Where a robot's wrist bolts to its forearm, a hollow drive shaft needs its bearings, and the two castings need a common centre. One part should do both. Datum: the joint plane.

Forearm and wrist each have a 76 H7 recess, 4 mm deep, facing each other. Ahead of its recess the wrist has a 42 H7 bore to 23 mm, with an O-ring step at its mouth. Behind, the forearm is open to 58 mm.

The shaft runs in two 6003 bearings (17 × 35 × 10). The front one's forward face must lie 20 mm ahead, because a mitre gear backs on it. The teeth push sideways with up to 165 N, 39 mm ahead. Grease ahead must not get into the forearm; use a 25 × 35 × 7 lip seal. Up to 3,500 rpm. We build 300 a year.

The 76 mm flange is the shared centre. It is 8 mm thick and sits half in each casting, so both line up on one turned diameter.

- Ahead of it, a 41.96 mm spigot slides into the wrist's bore by hand, and the flange closes the O-ring's step.
- The front bearing sits flush with the spigot's end, 20 mm ahead. A 12 mm rib separates it from the rear one, so their middles are 22 mm apart. The gear overhangs by 24 mm, which loads the front bearing with 165 × 46 / 22 = 345 N.
- The rear seat is 21 mm deep and takes bearing and seal in one bore.
- Both seats are 34.98 mm for a press fit. Retaining compound holds the rings when the aluminium warms.

The part is turned from 6061-T6 bar. The second chucking grips the finished spigot, so that both seats run true to it.

CAD program (CadQuery, mm):

```python
"""Input sleeve, turned about Z. Ahead is +Z, and the joint plane lies at z = 505."""

import cadquery as cq

LEAD_IN = 0.5
SLIP = 0.04  # comes off a spigot that is pushed in by hand
GRIP = 0.01  # an M7 seat is so much under its size, and an N7 seat twice as much
BEARINGS = {"6003": (17, 35, 10)}
SEAT = {size: d - 2 * GRIP for size, (_, d, _) in BEARINGS.items()}
WIDTH = {size: wide for size, (_, _, wide) in BEARINGS.items()}
MITRE_BACK = 34  # from the apex
MITRE_SHIM = 1  # the shim between hub and bearing is picked to set the backlash
MITRE_BEARING = MITRE_BACK + MITRE_SHIM
FOREARM_FRONT = 505
TILT_CROSS_X = 560

FLANGE_D = 76
FLANGE = 8
SLEEVE_D = 42
SLEEVE_START = 482
RIB = 12
BORE = 31

SLEEVE_END = TILT_CROSS_X - MITRE_BEARING
QUILL_BEARINGS_X = (SLEEVE_END - 2 * WIDTH["6003"] - RIB, SLEEVE_END - WIDTH["6003"])
SLEEVE_BACK = FOREARM_FRONT - FLANGE / 2
FLANGE_FRONT = SLEEVE_BACK + FLANGE

sleeve = (
    cq.Workplane("XY", origin=(0, 0, SLEEVE_START))
    .circle(SLEEVE_D / 2)
    .extrude(SLEEVE_BACK - SLEEVE_START)
)
flange = (
    cq.Workplane("XY", origin=(0, 0, SLEEVE_BACK))
    .circle((FLANGE_D - SLIP) / 2)
    .extrude(FLANGE)
)
spigot = (
    cq.Workplane("XY", origin=(0, 0, FLANGE_FRONT))
    .circle((SLEEVE_D - SLIP) / 2)
    .extrude(SLEEVE_END - FLANGE_FRONT)
)

# The bore, and a bearing seat from each end
bore = (
    cq.Workplane("XY", origin=(0, 0, SLEEVE_START))
    .circle(BORE / 2)
    .extrude(SLEEVE_END - SLEEVE_START)
)
front_seat = (
    cq.Workplane("XY", origin=(0, 0, QUILL_BEARINGS_X[1]))
    .circle(SEAT["6003"] / 2)
    .extrude(WIDTH["6003"])
)
back_seat = (
    cq.Workplane("XY", origin=(0, 0, SLEEVE_START))
    .circle(SEAT["6003"] / 2)
    .extrude(QUILL_BEARINGS_X[0] + WIDTH["6003"] - SLEEVE_START)
)

body = sleeve.union(flange).union(spigot).cut(bore).cut(front_seat).cut(back_seat)

# Lead-ins at both ends, inside and out, and on the flange's rims
result = (
    body.faces("<Z or >Z").edges().chamfer(LEAD_IN)
    .edges("%CIRCLE").edges(cq.selectors.RadiusNthSelector(-1)).chamfer(LEAD_IN)
)
```
